Two flat steel links, 20 mm thick and 104 mm wide, swing side by side in a crane's jib linkage with 201 mm between their inner faces. Their pivots are 365 mm apart, on a 40 mm pin above and a 50 mm pin below, and together they carry up to about 125 kN along their length. Something must join them into one stiff piece, so that they stay parallel and their pin holes can be machined together. Other members turn on both pins between the links, and their rounded ends reach up to 60 mm past each pin's centre. 30 a year, for outdoor use.

The load runs along the links, so the joining piece sees only what side play and uneven pins bring. A plain round tube is enough, and it resists twisting of one link against the other equally in every direction.

I saw it from S355 tube, 36 mm outside with a 5 mm wall, to 201 mm. Its square ends set the distance between the links and are welded to their inner faces. No hole has to be cut in either link, so their section stays whole where they carry the load.

It stands near mid-length, 199 mm from the upper pin and 166 mm from the lower one. Allowing for its own radius of 18 mm, at least 88 mm remains to the ends that turn on either pin. Welded up, the pair can be clamped as one piece to bore the pin holes in line.

CAD program (FreeCAD, mm):

```python
"""Link tie."""

import FreeCAD as App
import Part
from FreeCAD import Vector

SIDE_GAP = 3.5
FOOT_YS = (85, 97)
LINK_YS = (FOOT_YS[1] + SIDE_GAP, FOOT_YS[1] + SIDE_GAP + 20)
Z = Vector(0, 0, 1)

span = (-LINK_YS[0], LINK_YS[0])
length = span[1] - span[0]
base = Vector(0, 0, span[0])

part = Part.makeCylinder(36 / 2, length, base, Z)
part = part.cut(Part.makeCylinder(26 / 2, length, base, Z))

result = part
Part.show(result)
```
